A motor drives a robot vacuum's brush roller through a gear and a belt. This part carries them on the end of the roller's frame.

Datum: the roller's axis at the frame's end face; (y back, z up), depth outward, in mm.

- Frame: arch 17.4 across round the axis, open below; bosses for 2.9 screws at (-2, 25.5) and (24.5, 3).
- Motor on the frame's side: 27.7 across, 86 g, axis (-40, 10.5), pilot 10, two M2.5 threads on radius 8.
- Gear pin: 2 across, at (-25.4, 13.9); its gear starts at depth 2.2.
- Roller bearing: 5 x 11 x 5, depth 0 to 5; load up to 50 N.
- A cover closes the case at depth 10.5, with 2.2 screws at (-7.2, 15.8), (-49.3, 10.5) and (-25, -1.5). It carries the other ends of pin and shaft, so it must be located closely.
- Hair and dust; 300,000 a year.

Three axes must keep their distances, so one ABS moulding holds motor, pin and bearing. It is a tray with walls of 1.6 mm and a floor of 1.8 mm, shaped round the gears.

The gear pin stands 15 mm from the motor's axis, and its boss reaches under the rim of the can, which has a radius of 13.9 mm. The motor therefore sits on a round pad 1 mm high, level with the end of that boss.

The bearing's seat is 10.97 mm wide for an 11 mm ring, with a long lead-in, inside a boss 14.6 mm across. On the other side a 17.2 mm collar centres the case in the frame's arch. A plate 2 mm thick reaches out to the two frame screws, which keep the collar up in the arch.

A boss as wide as the frame's arch, 17.4 mm, would run into the tray's wall and make a ring up to 4.4 mm thick beside walls of 1.6 mm. It would sink and pull the seat out of round. At 14.6 mm across, the boss clears the wall by 0.9 mm down to the tray's floor. The collar behind it has a groove in its end face, from 13 to 15 mm across and up to depth 0. That leaves 1.8 mm round the seat and in the floor, and rings of 1.7 and 1.1 mm in the collar.

Two of the three cover bosses end in tapered spigots, which locate the cover so that pin and shaft stand square. The mould parts at the face that lies on the frame and needs no slides.

CAD program (build123d, mm):

```python
"""Drive case. Its x runs back, y up and z outward: the brief's y, z and depth."""

import math
from build123d import *

DRAFT = 0.6
SLOPE = math.tan(math.radians(DRAFT))
WALL = 2
THIN_ROOT = 0.8
LARGE, SMALL = 2.9, 2.2  # tapping screws for structure and for trim
BOSS_D = {LARGE: 6.2, SMALL: 4.6}
PILOT_D = {LARGE: 2.35, SMALL: 1.8}
CLEAR_D = {LARGE: 3.2, SMALL: 2.5}
FIRST = (0.5, 12, 48)
PLANES = (2.2, 5.4, 9)  # the depth at which each stage begins
CASE_FLOOR = 1.8
CASE_SPLIT = 10.5
CASE_WALL = 1.6
SPIGOT_D = 3.9
SPIGOT_H = 0.9
GEAR_PIN_SEATS = (-2, 0.3)
DRIVE_PIN_SEAT = -0.2
GEAR_PIN_HOLE = 1.97
MOTOR_FACE, ROLLER_MOTOR_FACE = (2, 8.5, 6.2, 0), (2.5, 8, 10, 1)  # threads, their radius, pilot, and stand-off from the case
DRIVE_MOTOR = (-40, 10.5)
DRIVE_LUGS = ((-2, 25.5), (24.5, 3))
BELT_SPAN = 28.92


def polar(radius, angle, centre=(0, 0)):
    return (centre[0] + radius * math.cos(math.radians(angle)), centre[1] + radius * math.sin(math.radians(angle)))


def bearing_to(a, b):
    return math.degrees(math.atan2(b[1] - a[1], b[0] - a[0]))


def meet(a, from_a, b, from_b, side):
    """The point at given distances from a and from b, left (1) or right (-1) of the line from a to b."""
    span = math.dist(a, b)
    return polar(from_a, bearing_to(a, b) + side * math.degrees(math.acos((from_a**2 + span**2 - from_b**2) / (2 * from_a * span))), a)


def discs(d, *centres):
    with BuildSketch() as sketch:
        with Locations(*(centres or [(0, 0)])):
            Circle(d / 2)
    return sketch.sketch


def belted(*circles, less=0):
    """What a belt encloses that runs anticlockwise round circles (centre, radius); a negative radius presses in from outside."""
    circles, runs = [(centre, radius - less) for centre, radius in circles], []
    for (a, ra), (b, rb) in zip(circles, circles[1:] + circles[:1]):
        out = bearing_to(a, b) - math.degrees(math.acos((ra - rb) / math.dist(a, b)))
        runs.append((polar(ra, out, a), polar(rb, out, b), out))
    with BuildSketch() as sketch:
        with BuildLine():
            for (centre, radius), (_, arrive, before), (leave, end, after) in zip(circles, runs[-1:] + runs[:-1], runs):
                sweep = (after - before) % 360 - 360 * (radius < 0)
                ThreePointArc(arrive, polar(radius, before + sweep / 2, centre), leave)
                Line(leave, end)
        make_face()
    return sketch.sketch


def drafted(sketch, start, end, draft=DRAFT, plane=Plane.XY):
    """A sketch drawn at the height start and extruded to the height end, growing slimmer by the draft."""
    solids = []
    for face in sketch.faces():
        face = face if face.normal_at().Z > 0 else -face
        solid = Solid.extrude(face, (0, 0, end - start))
        if draft:
            solid = solid.draft([f for f in solid.faces() if abs(f.normal_at().Z) < 0.5], Plane.XY if end > start else Plane.YX, draft)
        solids.append(solid.moved(plane.offset(start).location))
    return solids


def pad(sketch, start, end, draft=DRAFT, plane=Plane.XY):
    add(drafted(sketch, start, end, draft, plane))


def pocket(sketch, start, end, draft=DRAFT, plane=Plane.XY):
    add(drafted(sketch, start, end, draft, plane), mode=Mode.SUBTRACT)


def rounded(sketch, start, end, radius):
    """As drafted, with the edges of its far end rounded: a well, or the room in it."""
    return [solid.fillet(radius, solid.faces().sort_by(Axis.Z)[-1 if end > start else 0].edges()) for solid in drafted(sketch, start, end)]


def bosses(places, foot, top, screw=LARGE, depth=None):
    """Screw bosses with their pilot holes and lead-ins; the screw enters at the top."""
    way = 1 if top > foot else -1
    pad(discs(BOSS_D[screw] + 2 * abs(top - foot) * SLOPE, *places), foot, top)
    pilots(places, top, top - way * (depth or abs(top - foot)), screw)


def pilots(places, mouth, end, screw=LARGE):
    way = 1 if end > mouth else -1
    lead_ins = drafted(discs(PILOT_D[screw] + 0.6, *places), mouth, mouth + way * 0.5, 45)
    add([hole + lead_in for hole, lead_in in zip(drafted(discs(PILOT_D[screw], *places), mouth, end), lead_ins)], mode=Mode.SUBTRACT)


def seat(d, mouth, end, lead_in, place=(0, 0)):
    """A seat that grips: straight at its far end, with a long lead-in."""
    way = 1 if end > mouth else -1
    pocket(discs(d, place), mouth, end, 0)
    pocket(discs(d + 0.4, place), mouth, mouth + way * lead_in, math.degrees(math.atan(0.2 / lead_in)))


def centre_distance(stage):
    return stage[0] * (stage[1] + stage[2]) / 2


def motor_screws(motor, gear, face=MOTOR_FACE):
    return [polar(face[1], bearing_to(motor, gear) + side * 90, motor) for side in (1, -1)]


ORIGIN = (0, 0)
DRIVE_CLUSTER = meet(DRIVE_MOTOR, centre_distance(FIRST), ORIGIN, BELT_SPAN, 1)
DRIVE_OUTLINE = ((DRIVE_MOTOR, 12.6), (ORIGIN, 9.9), ((-7, 16), 4.6), (DRIVE_CLUSTER, 14.9))
DRIVE_SCREWS = ((-7.2, 15.8), (-49.3, 10.5), (-25, -1.5))


def pin_seat(place, mouth, end):
    """A boss through the floor of a case, in which a gear's pin stands square."""
    pad(discs(4.5, place), CASE_FLOOR, mouth, 0 if mouth < PLANES[0] else DRAFT)
    pad(discs(4.5, place), 0, end - 0.8, 0)
    seat(GEAR_PIN_HOLE, mouth, end, 0.5, place)


def gear_tray(shape, screws, motor, gear, flanged=False, face=MOTOR_FACE, pin=GEAR_PIN_SEATS[0]):
    """The motor's half of a gear case, with the seat for the motor and bosses for the cover."""
    thread, _, pilot, stand_off = face
    pad(belted(*shape), *((0, CASE_SPLIT) if flanged else (CASE_SPLIT, 0)))
    if stand_off:
        pad(discs(22, motor), 0, -stand_off, 0)
    add(rounded(belted(*shape, less=CASE_WALL), CASE_SPLIT, CASE_FLOOR, THIN_ROOT), mode=Mode.SUBTRACT)
    bosses(screws[2:], CASE_FLOOR, CASE_SPLIT, SMALL, 6)
    pad(discs(BOSS_D[SMALL] + 0.2, *screws[:2]), CASE_FLOOR, CASE_SPLIT)
    pad(discs(SPIGOT_D, *screws[:2]), CASE_SPLIT, CASE_SPLIT + SPIGOT_H, 10)
    pilots(screws[:2], CASE_SPLIT + SPIGOT_H, CASE_SPLIT - 6, SMALL)
    pocket(discs(pilot + 0.1, motor) + discs(thread + 0.2, *motor_screws(motor, gear, face)), -stand_off, CASE_FLOOR, 0)
    pin_seat(gear, PLANES[0] - 0.1, pin)


def bearing_seat(face, way):
    """For a 685 bearing, 5 x 11 x 5, that enters at a face; with a lead-in."""
    seat(10.97, face, face + way * 5, 2.2)


with BuildPart() as case:
    gear_tray(DRIVE_OUTLINE, DRIVE_SCREWS, DRIVE_MOTOR, DRIVE_CLUSTER, True, ROLLER_MOTOR_FACE, DRIVE_PIN_SEAT)
    plate = belted((ORIGIN, 9), (DRIVE_LUGS[1], 4), (DRIVE_LUGS[0], 4), ((-14, 16), 5)) - belted(*DRIVE_OUTLINE, less=1)
    pad(plate - discs(CLEAR_D[LARGE], *DRIVE_LUGS), 0, WALL, 0)
    pad(discs(17.2), 0, -1.4, 0)  # pilot in the frame
    pocket(discs(15) - discs(13), -1.4, 0)  # keeps the plastic thin behind the bearing's boss
    pad(discs(14.6), CASE_FLOOR, 5)  # stands clear of the tray's wall, so that the seat stays round
    pocket(discs(9.6), -1.4, 0, 0)
    bearing_seat(5, -1)

result = case.part
```
